This housing is the bending wrist of a welding robot, between two forearm hubs whose faces lie at y −53.5 and 57.5 mm from the wrist centre; x points to the torch. Round the hubs the forearm reaches 62 mm from the y axis and leaves y ±59.5 free. At y −44.5 a reducer's Ø60 output drives it (spigot 12, six M4 on 22, two Ø4 dowels 36 apart) with up to 56 N m. From the far side a bevel pinion enters along y, with a 50 × 61 × 5 bearing at y 43 to 48, glued in where a shim has put the pinion, and a 60 × 70 × 7 seal outside it. A 30 × 6 sealing cap at y 27 to 33 keeps the gears' grease out of the slot. The pinion turns a hollow shaft along x by a 54-tooth, module 1.5 wheel. The shaft runs in a 60 × 90 × 13 bearing at x 70 to 83 and a 55 × 63 × 5 seal at x 17.5 to 22.5; a ring with twelve M3 on 106 closes the front at x 89. At the zero of either axis a two-pin gauge drops into a Ø3 hole here and its mate in the forearm or the shaft. A 45 mm lead enters from behind while the wrist bends ±120°; 400 a year.

Two cheeks and a barrel in one piece keep the crossed axes true to each other, so it is a casting; A356 is light at the far end of the arm. One sand core forms both the slot for the lead and the bore. It is milled from the front and both sides, and drilled from above and below.

The slot between the cheeks is 52 mm wide, 7 more than the lead. The Ø114 barrel leaves a 12 mm wall round the 90 mm bearing for the M3 threads, and behind it an Ø84 room takes the bevel wheel. The cheeks end at y −52.5 and 56.5, 1 mm from each hub.

The two dowels take the torque: 56 / 0.036 = 1.56 kN each, or 65 MPa on 4 × 6 mm. Their holes and the spigot's lie within 0.02 mm. A Ø30 bore through the far cheek reaches the reducer's screws from inside. Two M8 threads serve to change the gear grease, one on top at x 40 and one on the underside at x 60, where a key reaches them between the hubs. On the far side a thread at x 60 would lie behind the forearm's tip at every bend, with a gap of 2.5 mm for the key.

The model, in FreeCAD:

```python
"""Wrist housing."""

import math
import FreeCAD as App
import Part
from FreeCAD import Vector

DRAFT, STOCK, LEAD = 1.3, 3, 0.5  # casting draft, machining stock, lead-in chamfer
FIT = 0.03
CLEAR = {3: 3.4, 4: 4.5, 5: 5.5, 6: 6.6, 8: 9, 10: 11, 12: 13.5}
DOWEL = (4, 12)
SLIP = 0.02
ZERO_D = 3
ZERO_DEPTH = 4
HUB_R = 50
WRIST_Y = 52.5
UNIT_Y = 44.5
UNIT_OUT = 60
UNIT_SPIGOT = 12
UNIT_OUT_CIRCLE = 22
UNIT_DOWELS = [(0, -18), (0, 18)]
BARREL_R, BARREL_BACK, BARREL_FRONT, CHEEK_R, CHEEK_BLEND, SLOT_Y = 57, 15.5, 89, 45, 8, 26
RING_CIRCLE = 106
RING_SCREWS = 12
FLANGE_BORE = 50
ROLLER_BEARING, ROLLER_X, CHEEK_SEAL = (60, 90, 13), 70, (60, 70, 7)
CHEEK_BEARING = (50, 61, 5)
FAR_OUT = 4  # the far cheek stands so much further out than the near one, to give the pinion's bearing room
WRIST_PLUG = 8
WRIST_PLUGS_X = (60, 40)
GEAR_ROOM, GEAR_ROOM_X, PINION_ROOM_Y, CAP_D, HEADS_Y = 84, 21.5, 33.5, 30, -31.5
REAR_SEAL = (55, 63, 5)
SEAL_SEAT = 4
X, Y, Z = Vector(1, 0, 0), Vector(0, 1, 0), Vector(0, 0, 1)
SLOPE = math.tan(math.radians(DRAFT))


def polar(r, count, start=0):
    angles = [math.radians(start + 360 * k / count) for k in range(count)]
    return [(r * math.cos(a), r * math.sin(a)) for a in angles]


def bore(part, at, out, d, depth, lead=0):
    """A round hole down from the face that looks out, with its lead-in."""
    part = part.cut(Part.makeCylinder(d / 2, depth, at, out * -1))
    if lead:
        part = part.cut(Part.makeCone(d / 2 + lead, d / 2, lead, at, out * -1))
    return part


FAR_CHEEK, CHEEK_SEAT = WRIST_Y + FAR_OUT, CHEEK_BEARING[1] + FIT
CHEEKS_CAST = (-BARREL_R - 0.5, FAR_CHEEK + STOCK)


def barrel():
    """The turned body along x, its shoulder rounded into the cylinder."""
    back_r, shoulder_x, r = 39, 36, 60
    a = math.atan2(BARREL_R - back_r, shoulder_x)
    t = r * math.tan(a / 2)
    low = Vector(shoulder_x - t * math.cos(a), -BARREL_R + t * math.sin(a), 0)
    middle = Vector(shoulder_x + t - r * math.sin(a / 2), -BARREL_R + r - r * math.cos(a / 2), 0)
    high = Vector(shoulder_x + t, -BARREL_R, 0)
    outline = Part.makePolygon([
        low,
        Vector(0, -back_r, 0),
        Vector(0, 0, 0),
        Vector(BARREL_FRONT, 0, 0),
        Vector(BARREL_FRONT, -BARREL_R, 0),
        high,
    ])
    profile = Part.Wire([outline, Part.Arc(high, middle, low).toShape()])
    return Part.Face(profile).revolve(Vector(0, 0, 0), X, 360)


def wrist_outside():
    root, height = CHEEK_R + (WRIST_Y + STOCK) * SLOPE, BARREL_R + 2 * CHEEK_BLEND
    cone = Part.makeCone(root, root - height * SLOPE, height)
    near = cone.rotated(Vector(0, 0, 0), X, 90)
    far = cone.rotated(Vector(0, 0, 0), X, -90)
    body = near.fuse(far).fuse(barrel())
    # where the cheeks meet the barrel: the only edges that run in all three directions
    blend = [e for e in body.Edges
             if min(e.BoundBox.XLength, e.BoundBox.YLength, e.BoundBox.ZLength) > 1]
    body = body.makeFillet(CHEEK_BLEND, blend)
    return body.common(Part.makeBox(200, CHEEKS_CAST[1] - CHEEKS_CAST[0], 200, Vector(-100, CHEEKS_CAST[0], -100)))


def wrist_room():
    """The slot in which the torch lead swings."""
    slot = Part.makeBox(BARREL_BACK + CHEEK_R + 4, 2 * SLOT_Y, 2 * (CHEEK_R + 6),
                        Vector(-CHEEK_R - 4, -SLOT_Y, -CHEEK_R - 6))
    corners = [e for e in slot.Edges
               if e.CenterOfMass.x > BARREL_BACK - 1 and abs(e.CenterOfMass.z) < 1
               and e.BoundBox.ZLength > 1]
    return slot.makeFillet(4, corners)


wrist = wrist_outside().cut(wrist_room())
for y in (-WRIST_Y - 8, FAR_CHEEK):  # flats that slide between the forearm's hubs
    wrist = wrist.cut(Part.makeBox(2 * HUB_R + 54, 8, 120, Vector(-25 - HUB_R - 27, y, -60)))

front = Vector(BARREL_FRONT, 0, 0)
wrist = bore(wrist, front, X, ROLLER_BEARING[1], BARREL_FRONT - ROLLER_X, LEAD)
wrist = bore(wrist, front, X, GEAR_ROOM, BARREL_FRONT - GEAR_ROOM_X)
wrist = bore(wrist, front, X, REAR_SEAL[1], BARREL_FRONT - GEAR_ROOM_X + SEAL_SEAT)
wrist = bore(wrist, front, X, FLANGE_BORE, BARREL_FRONT - BARREL_BACK + 1)
for y, z in polar(RING_CIRCLE / 2, RING_SCREWS, 11):
    wrist = bore(wrist, Vector(BARREL_FRONT, y, z), X, 3, 10)

far = Vector(0, FAR_CHEEK, 0)
wrist = bore(wrist, far, Y, CHEEK_SEAL[1], CHEEK_SEAL[2] + 0.5, LEAD)
wrist = bore(wrist, far, Y, CHEEK_SEAT, FAR_CHEEK - PINION_ROOM_Y)
wrist = bore(wrist, far, Y, CAP_D, FAR_CHEEK - HEADS_Y)
wrist = bore(wrist, Vector(0, FAR_CHEEK - CHEEK_SEAL[2] - 0.5, 0), Y, CHEEK_SEAT, LEAD, LEAD)

near = Y * -1
wrist = bore(wrist, Vector(0, -WRIST_Y, 0), near, UNIT_OUT + 1, WRIST_Y - UNIT_Y, LEAD)
wrist = bore(wrist, Vector(0, -UNIT_Y, 0), near, UNIT_SPIGOT + FIT, 4)
for x, z in polar(UNIT_OUT_CIRCLE / 2, 6):
    wrist = bore(wrist, Vector(x, -UNIT_Y, z), near, CLEAR[4], UNIT_Y + HEADS_Y)
for x, z in UNIT_DOWELS:  # reamed for a pin that is sunk by half
    wrist = bore(wrist, Vector(x, -UNIT_Y, z), near, DOWEL[0] + SLIP, DOWEL[1] / 2 + 1)

# grease in and out, below and on top, clear of the forearm's tips
for x, way in zip(WRIST_PLUGS_X, (-1, 1)):
    wrist = bore(wrist, Vector(x, 0, way * BARREL_R), Z * way, WRIST_PLUG, BARREL_R - GEAR_ROOM / 2 + 1)

wrist = bore(wrist, Vector(0, WRIST_Y - 16, CHEEK_R + 0.5 + 2), Z, ZERO_D, ZERO_DEPTH + 2)
wrist = bore(wrist, Vector(ROLLER_X + 4, BARREL_R + 2, 0), Y, ZERO_D, ZERO_DEPTH + 2)

result = wrist.removeSplitter()
Part.show(result)
```
